- The keys of a robot arm's control panel, pressed by bare or gloved fingers. They also seal the panel (IP54).
- Heights are from the top of the circuit board underneath, which is 59 mm in diameter.
- Six switches, 2.1 mm high: one in the centre, five evenly spaced on a 36.1 mm circle, one of them at 270°.
- A bezel lies over the edge, with its underside 1 mm above the board. Its opening is 50.8 mm in diameter, and the opening's upper edge lies at 6.9 mm.
- Three bezel posts of 3.6 mm diameter stand on the board, on a 54.5 mm circle at 30°, 150° and 270°.
- 150 panels a year.

One silicone piece gives both soft keys and a seal without joints. A mat 1 mm thick fills the space between board and bezel. A bead 0.3 mm high runs round on the posts' circle and is pressed flat by the bezel. The post holes are 3.4 mm, tight on 3.6 mm.

The keys are a disc of 19 mm and five segments round it, 1.6 mm apart and 50 mm across in all, which leaves 0.4 mm to the bezel. Their tops share one dome of 160 mm radius, from 9.2 mm in the middle to 7.2 mm at the edge, so a finger finds them just above the bezel.

Each key is hollow with 1 mm side walls that yield under a finger. A 4 mm post inside ends 0.1 mm above its switch.

All hollows open downwards, so two mould plates that part at the mat's underside are enough.

The part in FreeCAD (millimetres):

```python
"""Keypad. z = 0 is the top of the mat, 1 mm above the top of the circuit board."""

import math
import FreeCAD as App
import Part
from FreeCAD import Vector

KEYPAD_SCREWS = 54.5
KEY_COUNT, KEY_CENTRE_R, KEY_R, KEY_GAP, KEY_H, KEY_HOLLOW, MAT_T, KEYPAD_BOARD, SWITCH_H = 5, 9.5, 25, 1.6, 7, 5, 1, 59, 2.1
MAT_BEAD_W, MAT_BEAD_H, BEZEL_POST = 0.8, 0.3, 3.6
ORIGIN, X, Z = Vector(0, 0, 0), Vector(1, 0, 0), Vector(0, 0, 1)


def circle(diameter, count, first=0):
    return [(diameter / 2 * math.cos(a), diameter / 2 * math.sin(a)) for a in (math.radians(first + 360 * k / count) for k in range(count))]


def band(bore, outside, low, high, seam=0):
    """A plain ring, with the seam of its round faces at the given angle."""
    base = Vector(0, 0, low)
    ring = Part.makeCylinder(outside / 2, high - low, base).cut(Part.makeCylinder(bore / 2, high - low, base))
    return ring.rotated(ORIGIN, Z, seam)


def pins(spots, d, low, high):
    return [Part.makeCylinder(d / 2, high - low, Vector(x, y, low)) for x, y in spots]


KEYPAD_HOLES = circle(KEYPAD_SCREWS, 3, 30)
KEYS = [(0, 0), *circle(KEY_CENTRE_R + KEY_GAP + KEY_R, KEY_COUNT, -90)]


def key_blocks(low, high, less=0):
    # the seam lies in the first gap, so that each key has whole faces
    ring = band(2 * (KEY_CENTRE_R + KEY_GAP + less), 2 * (KEY_R - less), low, high, 90)
    width = KEY_GAP + 2 * less
    gap = Part.makeBox(KEY_R + 2, width, high - low + 2, Vector(-1, -width / 2, low - 1))
    gaps = [gap.rotated(ORIGIN, Z, 90 + 360 * k / KEY_COUNT) for k in range(KEY_COUNT)]
    keys = []
    for key in ring.cut(gaps).Solids:
        upright = [e for e in key.Edges if e.BoundBox.ZLength > (high - low) / 2]
        keys.append(key.makeFillet(2.5 - less, upright))
    keys.append(Part.makeCylinder(KEY_CENTRE_R - less, high - low, Vector(0, 0, low)))
    return Part.makeCompound(keys)


# the sphere lies on its side, to keep its pole and seam off the keys
dome = Part.makeSphere(160)
dome.rotate(ORIGIN, X, 90)
dome.translate(Vector(0, 0, KEY_H + 1.2 - 160))

mat = Part.makeCylinder(KEYPAD_BOARD / 2, MAT_T, Vector(0, 0, -MAT_T))
mat = mat.fuse(key_blocks(0, KEY_H + 2).common(dome))
mat = mat.cut(key_blocks(-MAT_T, KEY_HOLLOW, 1))
posts = pins(KEYS, 4, SWITCH_H - MAT_T + 0.1, KEY_HOLLOW)  # posts over the switches
bead = band(KEYPAD_SCREWS - MAT_BEAD_W, KEYPAD_SCREWS + MAT_BEAD_W, 0, MAT_BEAD_H, 30)  # seals on the bezel
mat = mat.multiFuse(posts + [bead])
mat = mat.cut(pins(KEYPAD_HOLES, BEZEL_POST - 0.2, -20, 130))  # tight on the bezel's posts

result = mat.removeSplitter()
Part.show(result)
```
